Two conveyor screws meet at a shaft inside the trough, and a split bearing housing hangs there to carry it. Please design the upper half. Measure from the shaft's axis, midway along the bearing.

- Bearing shells: 52 mm outside, with 62 mm flanges 40.4 mm apart.
- Cap: closes from below, level with the axis. Its M8 bolts stand 50 mm to each side, and its 6 mm locating pins 13 mm from them along the shaft, both toward the tail. It comes off with the shaft in place.
- Stem: hollow, M20, entering 27 mm from above. Its 38 mm foot sits 72 mm above the axis. Grease comes down it for the upper shell.
- Screw pipes: they turn 35 mm away at each end.

A full-torque start pushes sideways, either way, with 2.1 kN x 2.2 = 4.6 kN. A caught lump may give 6 kN, still to be tested. Sand at up to 60 °C flows past, so block little of it. We need 120 a year.

The stem's foot puts the greatest bending at the top of the boss. There, 6 kN x 72 mm on a 40 x 40 mm section with a 20 mm hole (10,300 mm³) gives 42 N/mm², so S235 is ample.

The whole outline is one profile, milled through 40 mm flat bar. Its 8.5 mm fillets let a 16 mm cutter run round it. At 40 mm long, it leaves the shells' flanges 0.4 mm of play.

The boss is just wide enough to seat the whole 38 mm foot, and above the round it is all that this part puts in the flow. The M20 hole is tapped 31 mm deep, so the foot seats before the thread runs out. A 5.5 mm hole carries grease on into the bore.

Ears 14 mm thick take the cap's bolts. The pin holes are drilled and reamed through body and cap together, so the two stay a pair. With both pins on one side of the bolts, the cap can't be fitted back to front. The part is zinc plated with its bores masked.

The model, in OpenSCAD:

```openscad
// Hanger body. The origin is on the shaft's axis, midway along the bearing; Y points up and Z along the shaft toward the tail.

$fn = 96;
eps = 0.01;

CLEARANCE_HOLE = 9;  // M8
COARSE_PITCH = 2.5;  // M20
DRILL_POINT = 140;
SHELL_D = 52;
GREASE_HOLE_D = 5.5;
HANGER_L = 40;
HANGER_W = 124;
HANGER_R = 39;
HANGER_EAR_T = 14;
HANGER_BOLT_X = 50;
HANGER_FILLET = 8.5;
HANGER_BOSS_W = 40;
HANGER_BOSS_H = 72;
CAP_PIN_D = 6;
CAP_PIN_AT = 13;
STEM_D = 20;
STEM_TAP_DEPTH = 31;
STEM_DRILL_D = STEM_D - COARSE_PITCH;
STEM_DRILL_DEPTH = 36;

// The height of a drill's point.
function cone_depth(d, angle) = d / 2 / tan(angle / 2);

// A blind hole below z = 0, with the drill's point.
module drilled_hole(d, depth) {
    rotate_extrude()
        polygon([
            [0, eps],
            [d / 2, eps],
            [d / 2, -depth],
            [0, -depth - cone_depth(d, DRILL_POINT)]
        ]);
}

// A flat-bottomed hole below z = 0.
module hole(d, depth) {
    translate([0, 0, -depth])
        cylinder(d = d, h = depth + eps);
}

module through_hole(d) {
    cylinder(d = d, h = 2 * HANGER_W, center = true);
}

// A place on the housing, with Z pointing outward along Y.
module radial(radius, height) {
    translate([0, radius, height])
        rotate([-90, 0, 0])
            children();
}

// A rectangle centred on x, standing on y = 0.
module from_edge(w, h) {
    translate([-w / 2, 0])
        square([w, h]);
}

// Half of the split housing, above its joint.
module hanger_outline() {
    difference() {
        offset(r = -HANGER_FILLET)
            offset(delta = HANGER_FILLET)
                union() {
                    intersection() {
                        circle(r = HANGER_R);
                        from_edge(HANGER_W, HANGER_W);
                    }
                    from_edge(HANGER_W, HANGER_EAR_T);
                    from_edge(HANGER_BOSS_W, HANGER_BOSS_H);
                }
        circle(d = SHELL_D);
    }
}

difference() {
    linear_extrude(height = HANGER_L, center = true)
        hanger_outline();

    radial(HANGER_BOSS_H, 0) {
        drilled_hole(STEM_DRILL_D, STEM_DRILL_DEPTH);
        hole(STEM_D, STEM_TAP_DEPTH);  // M20
        hole(GREASE_HOLE_D, HANGER_BOSS_H);
    }

    for (x = [-HANGER_BOLT_X, HANGER_BOLT_X])
        translate([x, 0, 0]) {
            radial(0, 0) through_hole(CLEARANCE_HOLE);
            radial(0, CAP_PIN_AT) through_hole(CAP_PIN_D);
        }
}
```
